- Joins the two ankle servos of a small walking robot, and carries the front support of the foot's sideways tilt.
- Datum: where the two ankle axes cross; x across, y rearward, z up. Both servos end at z 35.25.
- Pitch servo: M2.5 threads in its end at x ±6, y ±8, and in its front (y -14.25) at x ±6, z 4 and 28.
- Roll servo: end threads at x ±8, y 55 and 67. It holds the foot at y 41.
- Front support: an M3 post on the roll axis (x 0, z 0), pointing forward. The foot's bearing on it is centred at y -21.
- Cover: inner faces at x ±20.2 at the narrowest, y -16.7 and y 83.7. Two M3 screws enter from the rear at x ±7, z 26 and need threads.
- Load: 3.8 N m at stall about either axis.
- Two per robot, 50 a year.

At a pitch stall the foot pushes on its two supports, 62 mm apart, with 3.8 / 0.062 = 61 N. Just behind the pitch servo that bends the frame with 61 N x 27 mm = 1.65 N m.

A plain 2 mm plate, 40 mm wide with a 20 mm window, would see about 124 MPa there. Folding both long edges down by 12 mm brings it to about 12 MPa. A roll stall twists the tray to 3800 x 2 / (40 x 2³ / 3) = 71 MPa of shear, still below yield. So the part is a shallow tray over both servos' ends, laser-cut and folded from 2 mm 5052 aluminium.

A front flange runs down to z -7. Four screws fix it to the pitch servo's front, two of them through the cover, and a clinched post in it carries the bearing. The post's hole is reamed, because it sets the roll axis.

The rear flange touches the inside of the cover and has two clinch nuts for its screws.

CAD program (build123d, mm):

```python
"""Ankle frame. Joins the pitch and roll servos by their ends."""

import math
from build123d import *

SHEET = 2
WALL = 1.3
M25_CLEAR = 2.8
CLINCH_HOLE = 4.2
SERVO_HALF = 14.25
SERVO_TAIL = 35.25
SERVO_FACE = 17
HORN_FACE = 19
SIDE_ROWS, HOLE_HALF, END_HALF = (4, 28), 6, 8
ROLL_HORN_Y = 42
ANKLE_BOX = [(-18, -13), (-18, 49, 6), (85, 49, 3), (85, -13)]
ANKLE_FLANGE_Z, ANKLE_RIB_Z, ANKLE_FLANGE_HALF, ANKLE_SCREWS = 21, 25, 13, [(-7, 26), (7, 26)]
ANKLE_RIB_X = SERVO_FACE + 1
X, Y, Z = Vector(1, 0, 0), Vector(0, 1, 0), Vector(0, 0, 1)
SKETCH_PLANES = {"x": (Plane.YZ, X), "y": (Plane.XZ, Y), "z": (Plane.XY, Z)}
FAR = 200


def outline(corners, inset=0):
    """A polygon of (u, v) or (u, v, corner radius), moved inward by inset."""
    spots = [Vector(*corner[:2]) for corner in corners]
    hand = math.copysign(1, sum(a.cross(b).Z for a, b in zip(spots, spots[1:] + spots[:1])))
    ends, edges = [], []
    for k, corner in enumerate(corners):
        a, b = (spots[k] - spots[k - 1]).normalized(), (spots[(k + 1) % len(spots)] - spots[k]).normalized()
        turn = math.atan2(a.cross(b).Z, a.dot(b))
        spot = spots[k] + (Z * hand).cross(a + b) * (inset / (1 + a.dot(b)))
        radius = max(corner[2] - inset * math.copysign(1, turn * hand), 0) if corner[2:] else 0
        run = radius * math.tan(abs(turn) / 2)
        ends.append((spot - a * run, spot + b * run))
        if run > 1e-6:
            edges.append(Edge.make_tangent_arc(ends[-1][0], a, ends[-1][1]))
    edges += [Edge.make_line(p[1], q[0]) for p, q in zip(ends, ends[1:] + ends[:1]) if (p[1] - q[0]).length > 1e-6]
    face = Face(Wire(edges))
    return face if face.normal_at().Z > 0 else -face


def rectangle(u0, u1, v0, v1, radius=0):
    return outline([(u0, v0, radius), (u1, v0, radius), (u1, v1, radius), (u0, v1, radius)])


def centred(width, height, radius=0, at=(0, 0)):
    return rectangle(at[0] - width / 2, at[0] + width / 2, at[1] - height / 2, at[1] + height / 2, radius)


def discs(d, spots=((0, 0),)):
    with BuildSketch() as sketch:
        with Locations(*spots):
            Circle(d / 2)
    return sketch.sketch


def u_section(first, second, web, tip, t, swap=False):
    """A folded U: legs whose inner faces lie at u = first and second, from the web's outer face at v = web to v = tip."""
    inner = web + math.copysign(t, tip - web)
    corners = [(first - t, tip, 0), (first - t, web, 2 * t), (second + t, web, 2 * t), (second + t, tip, 0),
               (second, tip, 0), (second, inner, t), (first, inner, t), (first, tip, 0)]
    return outline([(v, u, r) if swap else (u, v, r) for u, v, r in corners])


def pad(sketch, axis, start, end, mode=Mode.ADD, at=Pos()):
    """Extrudes a sketch along x (drawn in y, z), y (drawn in x, z) or z (drawn in x, y)."""
    plane, way = SKETCH_PLANES[axis]
    extrude(at * Pos(way * start) * plane.location * sketch, abs(end - start), dir=turned(at, way * math.copysign(1, end - start)), mode=mode)


def cut(sketch, axis, start=-FAR, end=FAR, at=Pos()):
    pad(sketch, axis, start, end, Mode.SUBTRACT, at)


def turned(place, way):
    return (place * Pos(way)).position - place.position


def side_holes(row):
    return [(x, SIDE_ROWS[row]) for x in (-HOLE_HALF, HOLE_HALF)]


def end_holes(pitch_y, roll_y):
    """The end holes of a pitch servo and of the roll servo behind it."""
    signs = [(a, b) for a in (1, -1) for b in (1, -1)]
    return [(a * HOLE_HALF, pitch_y + b * END_HALF) for a, b in signs] + [(a * END_HALF, roll_y + b * HOLE_HALF) for a, b in signs]


top, back = SERVO_TAIL + SHEET, ANKLE_BOX[-1][0] - WALL - SHEET
roll_y = ROLL_HORN_Y + HORN_FACE
with BuildPart() as frame:
    pad(u_section(-SERVO_HALF, back, top, -7, SHEET), "x", -ANKLE_FLANGE_HALF, ANKLE_FLANGE_HALF)
    cut(rectangle(0, FAR, -FAR, ANKLE_FLANGE_Z), "x")
    pad(u_section(-ANKLE_RIB_X, ANKLE_RIB_X, top, ANKLE_RIB_Z, SHEET), "y", -SERVO_HALF + 3 * SHEET, back - 3 * SHEET)
    cut(discs(M25_CLEAR, end_holes(0, roll_y)), "z", SERVO_TAIL, top)
    cut(centred(20, 36, 6, (0, roll_y / 2 + 1)), "z", SERVO_TAIL, top)
    cut(discs(M25_CLEAR, side_holes(0) + side_holes(1)), "y", -FAR, 0)
    cut(discs(CLINCH_HOLE), "y", -FAR, 0)
    cut(discs(CLINCH_HOLE, ANKLE_SCREWS), "y", back, FAR)

result = frame.part
```
